A 110 kg cargo drone lands on two long runners; this is one of them.
- Two legs reach it 140 mm ahead of and behind its middle, through clamps bored 30.2 mm for a 30 mm round member, 53 mm long.
- At each leg a 3 mm spring pin crosses it, square to both leg and runner.
- A soft foot, 88 mm long and made for a 30 mm round end, is pushed on at each end.
- The feet's middles must be at least 530 mm apart, for sloping ground.
- In a hard landing one runner takes all 3300 N, shared by its two feet, and must not stay bent.
- Keep it light; it works on grass and gravel.
- The transport space is 1000 mm long.
- Yearly need: 200.

The clamps and feet call for a 30 mm round, and low mass calls for a tube. Drawn 7075, sawn to length, cross-drilled in a jig and anodised, needs no forming tool.

The length is 682 mm, which puts the feet's middles 594 mm apart. Each foot then pushes up with 1650 N at 297 − 140 = 157 mm from its leg. A 1.5 mm wall gives a section modulus of 912 mm³, so the bending stress is 1650 × 157 / 912 = 284 MPa. The alloy yields at 480, and the runner springs back. That figure ignores the clamp, which stiffens the tube where the moment peaks.

The two 3 mm pin holes lie 140 mm either side of the middle. They run across the runner, near the neutral plane of the landing load, where they cost little strength.

CAD program (CadQuery, mm):

```python
"""Skid, drawn turned on its side: z here runs along the pins, across the runner and square to its legs."""

import cadquery as cq

LEG_Y = 140
GEAR_D = 30
GEAR_WALL = 1.5
GEAR_PIN = 3
SKID_L = 682


def tube(diameter, wall, length, pin, holes):
    """Along x from 0; holes are (x, turn from level)."""
    part = cq.Workplane("YZ").circle(diameter / 2).circle(diameter / 2 - wall).extrude(length)
    for x, turn in holes:
        drill = (
            cq.Workplane("XZ")
            .center(x, 0)
            .circle(pin / 2)
            .extrude(diameter, both=True)
            .rotate((0, 0, 0), (1, 0, 0), turn)
        )
        part = part.cut(drill)
    return part


SKID_TUBE = (GEAR_D, GEAR_WALL, SKID_L, GEAR_PIN, [(SKID_L / 2 + s * LEG_Y, 90) for s in (-1, 1)])

result = tube(*SKID_TUBE)
```
